This is the fixed foot of a floor-standing robot arm, 400 a year, which brings 1.4 kN m of tilting and 1029 N m of twist. From the slewing axis at floor level (x forward, z up) it takes four M16 anchors on a 304 mm square and two 12 mm dowels at (127, −152) and (−127, 152); the slewing reducer's 126 mm output face at z = 130, with six M10 threads on a 96 mm circle and a 6 mm dowel that stands out 8 mm at y = 48; a turning skirt of 164 mm radius, its edge at z = 175 and its rebate of 159 mm radius up to z = 179; and a connector box at x = −210, with M6 screws at y = ±108, z = 24 and 108, an M5 earth screw at y = −14, z = 32, and the hose's way in at y = 58, z = 60, whose anchor has four M5 screws on a rectangle 72 mm wide and 54 high. A 30 mm cable hose stands inside in a loop of 138 mm radius, grease must reach the reducer's centre from outside, a 22 mm stop post at x = −186 is struck with 12 kN, 52 mm above z = 126, and some spray gets in.

A foot with a ring-shaped room and a hollow centre suits a cored sand casting, and grey iron is stiff and cheap where weight moves nothing. A central pedestal carries the reducer, and the hose has the ring between it and the drum wall, about 9 mm thick. Near its top the pedestal is 147 mm outside and 124 inside, so 1.4 kN m gives about 9 MPa.

Its hollow lets the six M10 screws go in from below, and a groove under the foot brings the grease tube to the centre. A 2 mm recess centres the reducer. Only four corner pads touch the floor, so the rest of the foot's underside isn't faced.

The post stands in a solid block 47 mm wide, in a socket 42 mm deep. The drum's lip, 158 mm in radius, runs in the skirt's rebate with 0.8 mm between the rims. Spray that still gets in leaves by six weep holes, which also hold the casting for its first milling.

The model, in CadQuery:

```python
"""Base."""

import math
import cadquery as cq

DRAFT = 1.2  # degrees, on the walls of sand castings
STOCK, LEAD, FIT = 3, 0.5, 0.04  # machining stock; lead-in chamfer; play of a pilot
PITCH = {5: 0.8, 6: 1}
CLEAR = {6: 6.6, 10: 11}
DOWEL_D, DOWEL_L, DOWEL_SLOT = 6, 16, 2  # the last: how far a dowel's slot is drawn out toward and from the pilot's axis
LINER_GAP = 0.8
MARK_D, MARK_L = 3, 10  # the zero marks: a notch or hole on each side of a joint, which one pin lines up

OUT_D, OUT_L, OUT_CIRCLE = 126, 53, 96  # output of the J1 reducer
OUT_BOLTS = 6
OUT_RECESS = 2
PLUG_M = 8
FINE = 1
FOOT, FOOT_T, FOOT_R, FOOT_PAD, RELIEF, SPOT_DEPTH = 355, 28, 25, 80, 3, 2
ANCHOR, ANCHOR_D, ANCHOR_SPOT, FOOT_DOWEL_X, FOOT_DOWEL_D = 152, 18, 32, 127, 12
DRUM_R, DRUM_WALL, BASE_FLOOR, SKIRT_LOW, SKIRT_GAP = 164, 9, 16, 175, 0.8
DRUM_TOP = SKIRT_LOW - SKIRT_GAP
LIP_R, LIP_TOP = 158, 178  # a lip on the drum runs in a rebate of the turret's skirt, as a labyrinth
TUNNEL_X, TUNNEL_W, TUNNEL_TOP = -210, 250, 124
J1_SEAT = 183
PEDESTAL_R, PEDESTAL_WALL, PEDESTAL_T, WEEP_CIRCLE = 72, 10, 20, 184
PEDESTAL_TOP = J1_SEAT - OUT_L + OUT_RECESS
STOP_X = -186
STOP_D = 22
STOP_FOOT = 84
STOP_ROOT = 126
STOP_GAP = 26
STOP_SCREW_Z = 104
STOP_BOSS, STOP_BOSS_TOP = 47, 158
GREASE_PORT_X, GREASE_PORT_Z, GREASE_PORT_L, GROOVE = 118, 7, 17, (8, 10.5)  # J1's grease tube lies in a groove (width, height) under the foot
FITTING_D = 11
FITTING_POCKET = (18, 46, 13.5)
BOX_BOLTS, BOX_STOP_D = [(y, z) for y in (-108, 108) for z in (24, 108)], 12  # the tray bears on a stop round each screw, not on its gasket
BOX_WAY, ENTRY_SCREWS = (58, 60, 64, 50), (72, 54)  # y, z, width, height of the way into the base, and the screws of the anchor that seals it
EARTH_STUD, EARTH_BOSS_D = (-14, 32), 14  # a boss on the base, masked from the paint, in a window of tray and gasket

PEDESTAL_FLOOR = J1_SEAT - OUT_L
PEDESTAL_UNDER = PEDESTAL_FLOOR - PEDESTAL_T
TUNNEL_END = TUNNEL_X + LINER_GAP
STOP_WALL = STOP_X - STOP_D / 2 - TUNNEL_END + 1


def level(z, x=0, y=0):
    return cq.Workplane("XY", origin=(x, y, z))


def front(x, y=0, z=0):
    """Looks to +x; its coordinates are y and z."""
    return cq.Workplane("YZ", origin=(x, y, z))


def spindle(profile):
    """Revolves an (r, z) outline about the z axis."""
    return cq.Workplane("XZ").polyline(profile).close().revolve(360, (0, 0, 0), (0, 1, 0))


def base_skin():
    foot = (
        level(RELIEF)
        .placeSketch(cq.Sketch().rect(FOOT, FOOT).vertices().fillet(FOOT_R))
        .extrude(FOOT_T - RELIEF, taper=DRAFT)
        .faces(">Z").edges().fillet(2)
    )
    tunnel = (
        level(RELIEF, TUNNEL_END - 2 * STOCK + 75)
        .rect(150, TUNNEL_W + 2)
        .extrude(TUNNEL_TOP - RELIEF, taper=DRAFT)
        .edges("|X and >Z").fillet(6)
    )
    # the inside corners between tunnel and drum
    drum = (
        spindle([(0, RELIEF), (DRUM_R + 3, RELIEF), (DRUM_R - 0.7, LIP_TOP + STOCK), (0, LIP_TOP + STOCK)])
        .union(tunnel)
        .edges(cq.selectors.BoxSelector((-180, -140, RELIEF - 1), (-90, 140, TUNNEL_TOP + 6), boundingbox=True))
        .fillet(10)
    )
    # the inside corners on top of the foot
    skin = (
        foot.union(drum)
        .edges(cq.selectors.BoxSelector((-180, -170, FOOT_T - 0.5), (170, 170, FOOT_T + 0.5), boundingbox=True))
        .edges("not |Y")
        .fillet(5)
    )
    pads = (
        level(-RELIEF)
        .placeSketch(
            cq.Sketch()
            .rect(FOOT - 1, FOOT - 1).vertices().fillet(FOOT_R).reset()
            .rect(FOOT - 2 * FOOT_PAD, FOOT, mode="s")
            .rect(FOOT, FOOT - 2 * FOOT_PAD, mode="s")
        )
        .extrude(RELIEF, taper=3)
        .mirror("XY")
    )
    # block of the J1 stop
    block = (
        level(TUNNEL_TOP - 2, STOP_X + 10)
        .slot2D(20 + STOP_BOSS, STOP_BOSS)
        .extrude(STOP_BOSS_TOP + 2 - TUNNEL_TOP, taper=3)
    )
    return skin.union(pads).union(block)


def base_room():
    # The ring round the pedestal in which the harness's loop rolls, and the tunnel to the box.
    # Spray that gets in leaves by the weep holes
    top = PEDESTAL_TOP + STOCK
    room = (
        spindle([
            (0, DRUM_TOP + 20), (0, top), (PEDESTAL_R, top), (PEDESTAL_R + 6, BASE_FLOOR),
            (DRUM_R - DRUM_WALL + 2, BASE_FLOOR), (DRUM_R - DRUM_WALL - 1, DRUM_TOP + 20),
        ])
        .faces("<Z").edges().fillet(6)
    )
    tunnel = (
        front(TUNNEL_X + 18, 0, (TUNNEL_TOP + BASE_FLOOR) / 2 - 4)
        .rect(TUNNEL_W - 2 * DRUM_WALL - 2, TUNNEL_TOP - BASE_FLOOR - 12)
        .extrude(96)
        .edges("|X").fillet(8)
    )
    way = front(TUNNEL_X - 25, *BOX_WAY[:2]).rect(*BOX_WAY[2:]).extrude(45).edges("|X").fillet(10)
    # socket of the stop post
    socket = (
        level(STOP_FOOT - 8, STOP_X - 10)
        .slot2D(20 + STOP_BOSS, STOP_BOSS)
        .extrude(TUNNEL_TOP - STOP_FOOT)
    )
    return room.union(tunnel).union(way).cut(socket)


# the hollow of the pedestal
r = PEDESTAL_R - PEDESTAL_WALL
hollow = spindle([(0, -20), (r + 7, -20), (r, PEDESTAL_UNDER - 3), (r - 3, PEDESTAL_UNDER), (0, PEDESTAL_UNDER)])

base = base_skin().cut(base_room()).cut(hollow)

# weep holes and J1 grease inlet
base = base.cut(level(0).polarArray(WEEP_CIRCLE / 2, 0, 360, 6).circle(CLEAR[6] / 2).extrude(BASE_FLOOR))
base = base.cut(
    cq.Workplane("XZ", origin=(GREASE_PORT_X, FOOT / 2 + 1, GREASE_PORT_Z))
    .circle(PLUG_M / 2)
    .extrude(GREASE_PORT_L + 1)
)

# anchors, with their spot faces, and foot dowels
base = (
    base
    .cut(level(0).rarray(2 * ANCHOR, 2 * ANCHOR, 2, 2).circle(ANCHOR_D / 2).extrude(FOOT_T))
    .cut(level(FOOT_T - SPOT_DEPTH).rarray(2 * ANCHOR, 2 * ANCHOR, 2, 2).circle(ANCHOR_SPOT / 2).extrude(SPOT_DEPTH))
    .cut(
        level(0)
        .pushPoints([(FOOT_DOWEL_X, -ANCHOR), (-FOOT_DOWEL_X, ANCHOR)])
        .circle(FOOT_DOWEL_D / 2)
        .extrude(FOOT_T)
    )
)

# Face and recess for a reducer's output. The recess centres it, and its dowel, in a radial slot, sets only the angle
base = base.cut(spindle([
    (0, PEDESTAL_FLOOR), (OUT_D / 2, PEDESTAL_FLOOR), (OUT_D / 2, PEDESTAL_TOP - LEAD), (OUT_D / 2 + LEAD, PEDESTAL_TOP),
    (OUT_D / 2 + 23, PEDESTAL_TOP), (OUT_D / 2 + 23, PEDESTAL_TOP + STOCK + 1), (0, PEDESTAL_TOP + STOCK + 1),
]))
dowel_depth = DOWEL_L / 2 + 2
base = base.cut(
    level(PEDESTAL_FLOOR - dowel_depth, 0, OUT_CIRCLE / 2)
    .slot2D(DOWEL_SLOT + DOWEL_D + FIT, DOWEL_D + FIT, 90)
    .extrude(dowel_depth + 1)
)

# reducer screws
base = (
    base
    .cut(level(PEDESTAL_UNDER).polarArray(OUT_CIRCLE / 2, 0, 360, OUT_BOLTS).circle(CLEAR[10] / 2).extrude(PEDESTAL_T))
    .cut(level(PEDESTAL_UNDER).polarArray(OUT_CIRCLE / 2, 0, 360, OUT_BOLTS).circle(18 / 2).extrude(SPOT_DEPTH))
)

# grease way, tube groove and fitting pocket
bore, core = (FITTING_D + 3) / 2, (PLUG_M - FINE) / 2
base = base.cut(spindle([
    (0, PEDESTAL_UNDER), (bore, PEDESTAL_UNDER), (bore, PEDESTAL_UNDER + SPOT_DEPTH),
    (PLUG_M / 2, PEDESTAL_UNDER + SPOT_DEPTH), (PLUG_M / 2, PEDESTAL_UNDER + 12),
    (core, PEDESTAL_UNDER + 12), (core, PEDESTAL_TOP + STOCK), (0, PEDESTAL_TOP + STOCK),
]))
groove_mid = (40 + GREASE_PORT_X) / 2
groove_length = math.dist((40, 40), (GREASE_PORT_X, GREASE_PORT_X))
base = base.cut(
    level(-1, groove_mid, groove_mid)
    .slot2D(groove_length + GROOVE[0], GROOVE[0], 45)
    .extrude(GROOVE[1] + 1)
)
base = base.cut(
    level(-1, GREASE_PORT_X, FOOT / 2 - GREASE_PORT_L - FITTING_POCKET[1] / 2)
    .rect(*FITTING_POCKET[:2])
    .extrude(FITTING_POCKET[2] + 1)
    .edges("|Z").fillet(3.2)
)

# drum rim with its shoulder, and zero mark
base = base.cut(spindle([
    (0, LIP_TOP), (LIP_R, LIP_TOP), (LIP_R, DRUM_TOP), (LIP_R + 20, DRUM_TOP),
    (LIP_R + 20, LIP_TOP + STOCK + 1), (0, LIP_TOP + STOCK + 1),
]))
base = base.cut(level(DRUM_TOP - MARK_L, 0, 0.5 - DRUM_R).circle(MARK_D / 2).extrude(MARK_L + 1))

# gap and seat of the stop post
base = (
    base
    .cut(level(STOP_ROOT, STOP_X).slot2D(3 * STOP_GAP, STOP_GAP, 90).extrude(STOP_BOSS_TOP - STOP_ROOT + 1))
    .cut(level(STOP_FOOT, STOP_X).circle(STOP_D / 2).extrude(STOP_ROOT - STOP_FOOT))
)

# gasket land, from which the box stops and the earth boss stand out
land = (
    front(TUNNEL_END, 0, TUNNEL_TOP / 2)
    .rect(TUNNEL_W + 60, TUNNEL_TOP + 60)
    .extrude(-2 * STOCK - 1)
    .cut(front(TUNNEL_X).pushPoints(BOX_BOLTS).circle(BOX_STOP_D / 2).extrude(LINER_GAP))
    .cut(front(TUNNEL_X, *EARTH_STUD).circle(EARTH_BOSS_D / 2).extrude(LINER_GAP))
)
base = base.cut(land)

# box screws, earth screw, anchor screws and stop screw
base = (
    base
    .cut(front(TUNNEL_X).pushPoints(BOX_BOLTS).circle(6 / 2).extrude(12 + 2 * PITCH[6]))
    .cut(front(TUNNEL_X, *EARTH_STUD).circle(5 / 2).extrude(12 + 2 * PITCH[5]))
    .cut(front(TUNNEL_END, *BOX_WAY[:2]).rarray(*ENTRY_SCREWS, 2, 2).circle(5 / 2).extrude(10 + 2 * PITCH[5]))
    .cut(front(TUNNEL_END, 0, STOP_SCREW_Z).circle(6 / 2).extrude(STOP_WALL))
)

result = base
```
